A ducted quadcopter needs this propeller on two of its four motors, turning clockwise seen from above; 4,000 a year, plus spares.

Datum: the motor's flat lower face on the rotor axis; the propeller hangs below it. Sizes in mm.
- Mount: a 1.49 pilot, 3.5 long, and two M2 threads 5 apart. Screws M2 x 8 from below, with a dry locking patch and at least 2 of thread engaged.
- Diameter 76.
- Duct throat: 39.1 radius at 7.55 below the face, flaring outward above that on a 7.3 radius. The duct's lip is 0.3 below the face, and the blade tips must stay under it.
- Duty: 6 N of thrust near 41,000 rpm from 0.06 N m; 45,000 rpm at most.
- It will hit things. It should bend before it shatters, and be light to balance.

Tip speed sets the stress: at 45,000 rpm it is 179 m/s, and a blade of even section in polycarbonate sees 1200 x 179² / 2 = 19 MPa at the root from spinning alone, about a third of its strength. Polycarbonate is also tough in a knock, and it moulds these thin blades. Liquid thread lock cracks it, so only the screws' dry patch may lock them.

Four blades share the thrust within the fixed 76 diameter. The chord is widest, about 14, near mid-span, and pitch is about 53 at three quarters of the radius. Thickness falls from 3.1 at the hub to 1.2 at the tip, and the trailing edge is 0.36 there so that it fills. The closest gap to the duct is 1.7, at the trailing tip.

The hub is 10.5 across and 5.5 high, which leaves 2.5 of each screw in the motor. The screws, 5 apart, take 0.06 / 0.005 = 12 N each. Two blind holes from the motor's side core out the thick hub between them.

CAD program (CadQuery, mm):

```python
"""Propeller CW. The motor's lower face is at z = 16.5 (BELL_Z), with z upward along the rotor axis."""

import math
import cadquery as cq

CLEAR_M2 = 2.2
BELL_Z = 16.5
PILOT_BORE = 1.5
PROP_BOLT_R = 2.5  # T-mount, two M2
HUB_D, HUB_H, HUB_CORE_R, BLADE_Z, BLADES = 10.5, 5.5, 2.85, 13.5, 4
BLADE = [(3.5, 3.5, -3.5, 2.2, 4), (5.2, 2.9, -3.1, 2.6, 3.1), (8, 3.9, -4.7, 3.5, 2.2), (12, 5.2, -6.6, 4, 1.6), (17, 5.9, -7.3, 4, 1.35), (23, 5.9, -7.2, 3.9, 1.25),
         (29, 5.3, -6.9, 3.6, 1.2), (34, 4.3, -6.4, 3.1, 1.2), (37.6, 2.4, -5.7, 2.3, 1.2)]
AEROFOIL = [(0, 0), (0.015, 0.38), (0.06, 0.68), (0.18, 0.92), (0.38, 1), (0.6, 0.96), (0.8, 0.85), (0.94, 0.68), (1, 0.3)]  # parts of the chord and of the thickness
BLADE_CAMBER = 0.04

PROP_BOLTS = [(0, PROP_BOLT_R), (0, -PROP_BOLT_R)]


def blade_point(row, hand, along, above=0):
    """A point of one station, along its chord and above its cambered line; hand is 1 for clockwise from above."""
    r, lead, trail, rise, thick = row
    camber = rise * (0.5 - along) + 4 * BLADE_CAMBER * (lead - trail) * along * (1 - along)
    return cq.Vector(hand * (lead + (trail - lead) * along), r, BLADE_Z + camber + above * thick / 2)


def blade(hand):
    section = [(along, -part) for along, part in AEROFOIL[:0:-1]] + AEROFOIL
    parameters = [math.copysign(math.sqrt(along), part) for along, part in section]
    wires = []
    for row in BLADE:
        skin = cq.Edge.makeSpline([blade_point(row, hand, *p) for p in section], parameters=parameters)
        wires.append(cq.Wire.assembleEdges([skin, cq.Edge.makeLine(skin.endPoint(), skin.startPoint())]))
    return cq.Solid.makeLoft(wires)


hand = 1

hub = cq.Solid.makeCone(HUB_D / 2 + 0.05, HUB_D / 2 - 0.05, HUB_H, pnt=cq.Vector(0, 0, BELL_Z - HUB_H))
blades = cq.Workplane("XY").polarArray(0, 0, 360, BLADES).eachpoint(blade(hand))
holes = (
    cq.Workplane("XY", origin=(0, 0, BELL_Z - HUB_H))
    .circle(PILOT_BORE / 2)
    .pushPoints(PROP_BOLTS)
    .circle(CLEAR_M2 / 2)
    .extrude(HUB_H)
)

# cored from the motor's side
core_depth = HUB_H - 1.5
core = cq.Solid.makeCone(0.85, 0.95, core_depth, pnt=cq.Vector(0, 0, BELL_Z - core_depth))
cores = cq.Workplane("XY").pushPoints([(HUB_CORE_R, 0), (-HUB_CORE_R, 0)]).eachpoint(core)

result = cq.Workplane(obj=hub).union(blades).cut(holes).cut(cores)
```
